Four M6 screws hold a torch's collision sensor to a robot. The sensor's aluminium body may carry welding voltage, about 31 V while the arc burns, and the screws are earthed. Each needs a liner that keeps them apart.

Measured from the floor of the sensor's counterbore, upward:
- counterbore 15 across and 23.5 deep;
- below it a hole 8.5 across through 7.5 mm of metal;
- in the liner, on its floor: a washer 12 across, a disc spring 12.5 across, and a screw head 10 across and 6 high, 8.3 in all;
- the spring presses with 0.85 kN for years, and the liner must carry this to the counterbore's floor;
- heat and spatter from the torch close by.

Make 1,600 a year.

The liner has to insulate, stay hard when warm and bear a lasting load. Phenolic laminate does all three, and at this number it is turned from rod without a mould.

It is a cup 14.8 across with a neck of 8.3, so both slide into the sensor's holes. The bore of 12.8 takes the disc spring and leaves a 1 mm wall. The floor is 2 mm thick. Under the washer it sees 850 N / 81 mm² = 10.5 MPa, which is modest for phenolic, and the spring follows what creep remains.

The neck is 7 mm long in a 7.5 mm hole. It cannot touch the face below, so the whole preload passes through the shoulder. The cup is 22 mm high: it stands nearly 12 mm above the screw head, a long way for dirt to bridge, and ends 1.5 mm below the sensor's surface. A 6.2 mm hole guides the screw.

The model, in build123d:

```python
"""Screw cup."""

import math
from dataclasses import dataclass
from build123d import *

X, Y, Z, ORIGIN = Vector(1, 0, 0), Vector(0, 1, 0), Vector(0, 0, 1), Vector(0, 0, 0)
LEAD_IN = 0.6
PITCH = {3: 0.5, 4: 0.7, 5: 0.8, 6: 1, 8: 1.25, 10: 1.5, 12: 1.75, 16: 2}
TAP_DRILL = {3: 2.5, 4: 3.3, 5: 4.2, 6: 5, 8: 6.8, 10: 8.5, 12: 10.2, 16: 14}
COUNTERBORE = {4: 8, 5: 10, 6: 11, 8: 15, 10: 18, 12: 20, 16: 26}
DRILL_POINT = 0.3  # length of a 118 degree point, in diameters
BUSH_HOLE, BUSH_FLANGE = {6: 8.5, 10: 13}, 2  # insulating bushes keep screws off the live metal


def facing(point, way):
    """A plane through the point; its x is the frame's x, or y where it faces along x."""
    way = Vector(way).normalized()
    return Plane(Vector(point), X - way * way.X if abs(way.X) < 0.99 else Y - way * way.Y, way)


def outline(circles, inset=0, plane=Plane.XY):
    """The face inside a band laid anticlockwise round circles (x, y, r); a negative r is a hollow, 0 a corner."""
    circles = [(x, y, r - inset) for x, y, r in circles]
    if len(circles) == 1:
        return Face(Wire.make_circle(circles[0][2], plane.shift_origin(plane.from_local_coords(circles[0][:2]))))
    spot = lambda c, heading: plane.from_local_coords((c[0] + c[2] * math.sin(heading), c[1] - c[2] * math.cos(heading)))
    pairs = list(zip(circles, circles[1:] + circles[:1]))
    headings = [math.atan2(b[1] - a[1], b[0] - a[0]) + math.asin((a[2] - b[2]) / math.dist(a[:2], b[:2])) for a, b in pairs]
    edges = []
    for (a, b), before, after in zip(pairs, headings[-1:] + headings, headings):
        if a[2]:
            sweep = (after - before) % math.tau if a[2] > 0 else -((before - after) % math.tau)
            edges.append(Edge.make_three_point_arc(spot(a, before), spot(a, before + sweep / 2), spot(a, after)))
        edges.append(Edge.make_line(spot(a, after), spot(b, after)))
    return Face(Wire(edges))


def corners(points):
    """The circles for a polygon whose points are (x, y) or (x, y, corner radius), in either order."""
    if sum(a[0] * b[1] - a[1] * b[0] for a, b in zip(points, points[1:] + points[:1])) < 0:
        points = points[::-1]
    circles = []
    for before, here, after in zip(points[-1:] + points, points, points[1:] + points[:1]):
        point, radius = Vector(*here[:2]), here[2] if len(here) > 2 else 0
        back, on = (Vector(*before[:2]) - point).normalized(), (Vector(*after[:2]) - point).normalized()
        centre = point + (back + on) * (radius / abs(on.cross(back).Z)) if radius else point
        circles.append((centre.X, centre.Y, math.copysign(radius, on.cross(back).Z)))
    return circles


def revolved(profile, at=ORIGIN, way=Z):
    """A round body from its half section: points (radius, height) or (radius, height, corner radius)."""
    plane = facing(at, way)
    section = outline(corners(profile), plane=Plane(plane.origin, plane.x_dir, -plane.y_dir))
    return Solid.revolve(section, 360, Axis(plane.origin, plane.z_dir))


def stepped(steps):
    """The corners of a turned contour from its steps (diameter, from, to)."""
    points = [(d / 2, z) for d, start, end in steps for z in (start, end)]
    return [p for k, p in enumerate(points) if k == 0 or p != points[k - 1]]


def half_section(outside, inside=(), chamfer=LEAD_IN):
    """Outside contour, then the bore backward, with a chamfer on every outside corner."""
    bore = stepped(inside) if inside else [(0, outside[0][1]), (0, outside[-1][2])]
    points, section = stepped(outside) + bore[::-1], []
    for before, here, after in zip(points[-1:] + points, points, points[1:] + points[:1]):
        back, on = Vector(*before) - Vector(*here), Vector(*after) - Vector(*here)
        if here[0] and chamfer and on.cross(back).Z > 0 and min(back.length, on.length) > 2.4 * chamfer:
            section += [tuple(Vector(*here) + leg.normalized() * chamfer)[:2] for leg in (back, on)]
        else:
            section.append(here)
    return section


def turned(outside, inside=(), chamfer=LEAD_IN):
    return revolved(half_section(outside, inside, chamfer))


@dataclass
class Holes:
    """Like holes in one face. kind: tapped, plain, reamed or seat (a flat-bottomed bore); out points away from the metal."""
    kind: str
    points: list
    out: Vector
    d: float
    depth: float
    through: bool = False
    screw: int = 0
    sunk: float = 0
    chamfer: float = 0
    above: float = 0  # cast metal that may stand over the face
    onward: float = 0  # the drill goes on this far behind the thread, as a grease way
    spot: float = 0  # a counterbore that takes a washer

    @property
    def drill(self):
        return TAP_DRILL[self.d] if self.kind == "tapped" else self.d - (0.2 if self.d < 13 else 0.5) if self.kind == "reamed" else self.d

    @property
    def drill_depth(self):
        return self.depth + (self.onward or (0 if self.through else 3 * PITCH[self.d] if self.kind == "tapped" else 1.5 if self.kind == "reamed" else 0))

    @property
    def counterbore(self):
        return self.spot or COUNTERBORE[self.screw]

    def cutters(self):
        r, mouth = self.d / 2, self.counterbore / 2 if self.sunk else self.d / 2 + self.chamfer
        wall = [(mouth, self.above), (mouth, -self.sunk), (r, -self.sunk - self.chamfer), (r, -self.depth)]
        if self.through or self.kind == "seat":
            floor = [(0, -self.depth)]
        else:
            floor = [(self.drill / 2, -self.depth), (self.drill / 2, -self.drill_depth), (0, -self.drill_depth - DRILL_POINT * self.drill)]
        profile = list(dict.fromkeys([(0, self.above), *wall, *floor]))
        return [revolved(profile, point, self.out) for point in self.points]

    def threads(self):
        return [{"male": False, "d": self.d, "pitch": PITCH[self.d], "from": p, "to": p - self.out * self.depth} for p in self.points]


def drilled(points, out, d, depth, through=True, above=0):
    return Holes("plain", points, out, d, depth, through, above=above)


def cut(*features):
    """Takes holes and seats out of the part being built."""
    for feature in features:
        add(feature.cutters(), mode=Mode.SUBTRACT)


def turned_piece(steps, *holes, chamfer=LEAD_IN):
    with BuildPart() as piece:
        add(turned(*steps, chamfer))
        cut(*holes)
    return piece.part


SCREW_CUP_LONG, SCREW_CUP_NECK = 22, 7  # it lines a counterbore of the collision sensor
SCREW_CUP = [(BUSH_HOLE[6] - 0.2, -SCREW_CUP_NECK, 0), (14.8, 0, SCREW_CUP_LONG)], []
SCREW_CUP_HOLES = [Holes("seat", [Z * SCREW_CUP_LONG], Z, 12.8, SCREW_CUP_LONG - BUSH_FLANGE), drilled([Z * SCREW_CUP_LONG], Z, 6.2, SCREW_CUP_LONG + SCREW_CUP_NECK)]

result = turned_piece(SCREW_CUP, *SCREW_CUP_HOLES, chamfer=0.3)
```
